A slow drive wheel on a barn robot needs a shaft that carries it outside two bearings and a gear between them. Positions are in mm from the inboard end of the inner bearing's ring.
- Bearing rings, 30 bore: 0 to 38 and 91 to 129.
- Shim 38 to 39, then the gear, 39 to 77, bore 30.
- Wheel hub, 129 to 183, bore 30.
- Gear and hub each take an 8 × 7 × 36 key to DIN 6885.
- End washers with M10 bolts pull the stack together from both ends.
- Bearing centres at 22 and 107; wheel centre at 172, tyre radius 150.
- Peak loads: 190 Nm, 2.3 kN radial at the wheel, 0.4 kN sideways at the tyre.
- 12 rpm, damp, 100 a year.

Worst bending is at the outer bearing: 2.3 kN × 65 mm plus 0.4 kN × 150 mm is 210 Nm. On 30 mm that makes 79 MPa, with 36 MPa of torsion, or about 100 MPa combined. C45 carries that easily, and it turns and mills well.

Gear and outer bearing need a fixed shoulder between them, so a 40 mm collar fills the 14 mm gap. Everything else slides on from the two ends, over seats turned to 29.98 mm.

The shaft is 180 mm long. It stops 2 mm short of the inner ring's end and 1 mm short of the hub's, so the washers clamp the stack and not the shaft. Each end has an M10 thread 23 mm deep.

The two keyways are 4 mm deep. At peak torque a key presses with 12.7 kN on 28 × 3 mm, about 150 MPa. Zinc plating keeps rust off.

The part in CadQuery (millimetres):

```python
"""Wheel shaft. z runs outboard from its inboard end, which lies 2 mm outboard of the brief's zero; the constants in X count from the robot's centre line."""

import math
import cadquery as cq

PLATE = 10
FLOOR_Z = 40
FRAME_TOP = 285
FLOOR_TOP = FLOOR_Z + PLATE
CHEEK_X = 240
POST = (45, 30, FRAME_TOP - FLOOR_TOP)
OUTER_CHEEK_X = CHEEK_X + PLATE + POST[0]
BEARING_RING = (-6, 32)
SHAFT_D, SHAFT_PLAY, COLLAR_D = 30, 0.02, 40
KEY = (36, 8, 7)
KEY_DEPTHS = (4, 3.3)
SHAFT_SHIM = (42, 30.1, 1)  # DIN 988, chosen so that the two bearings don't pull on each other
GEAR_X = CHEEK_X - BEARING_RING[0] + SHAFT_SHIM[2]
GEAR_LONG = 38
HUB_X, HUB_BOSS, HUB_FLANGE, HUB_PILOT = OUTER_CHEEK_X + PLATE + BEARING_RING[1], (54, 36), (125, 12), (60, 6)
DISC_X = HUB_X + HUB_BOSS[1] + HUB_FLANGE[1]
SHAFT_X, SHAFT_END = CHEEK_X - BEARING_RING[1] + 2, DISC_X + HUB_PILOT[1] - 1
COLLAR_XS = (GEAR_X + GEAR_LONG, OUTER_CHEEK_X + PLATE + BEARING_RING[0])
KEY_XS, SHAFT_THREAD = (GEAR_X + GEAR_LONG / 2, HUB_X + 24), 23
PITCH = {3: 0.5, 4: 0.7, 5: 0.8, 6: 1, 8: 1.25, 10: 1.5, 12: 1.75}


def tan(degrees):
    return math.tan(math.radians(degrees))


def turned(profile):
    """A solid of revolution about z from its (radius, z) corners."""
    return cq.Workplane("XZ").polyline(profile).close().revolve(360, (0, 0, 0), (0, 1, 0))


def drill_tip(d):
    return d / 2 / tan(59)


def tap_drill(d):
    return round(d - PITCH[d] + 0.01, 1)


def drilled_depth(d, deep):
    """How deep the tap drill cuts to its full size for a thread of that depth."""
    return deep + math.ceil(2 * PITCH[d])


def blind_thread(d, deep):
    """Cutter for a blind tapped hole that goes in from the origin against z."""
    core, floor = tap_drill(d), -drilled_depth(d, deep)
    return turned([(0, 0), (d / 2, 0), (d / 2, -deep), (core / 2, -deep), (core / 2, floor), (0, floor - drill_tip(core))])


def key_seat(z, shaft_d, key, deep):
    """Cutter for a round-ended keyway toward x."""
    plane = cq.Plane(origin=(shaft_d / 2 - deep, 0, z), xDir=(0, 0, 1), normal=(1, 0, 0))
    return cq.Workplane(plane).slot2D(key[0], key[1]).extrude(deep + 1)


SHAFT_LONG, SEAT_R = SHAFT_END - SHAFT_X, (SHAFT_D - SHAFT_PLAY) / 2
SHAFT_OUTSIDE = [
    (SEAT_R - 1, 0), (SEAT_R, 1), (SEAT_R, COLLAR_XS[0] - SHAFT_X), (COLLAR_D / 2, COLLAR_XS[0] - SHAFT_X),
    (COLLAR_D / 2, COLLAR_XS[1] - SHAFT_X), (SEAT_R, COLLAR_XS[1] - SHAFT_X), (SEAT_R, SHAFT_LONG - 1), (SEAT_R - 1, SHAFT_LONG),
]

shaft = turned([(0, 0), *SHAFT_OUTSIDE, (0, SHAFT_LONG)])
thread = blind_thread(10, SHAFT_THREAD)
shaft = shaft.cut(thread.rotate((0, 0, 0), (1, 0, 0), 180)).cut(thread.translate((0, 0, SHAFT_LONG)))
for x in KEY_XS:
    shaft = shaft.cut(key_seat(x - SHAFT_X, SHAFT_D, KEY, KEY_DEPTHS[0]))

result = shaft
```
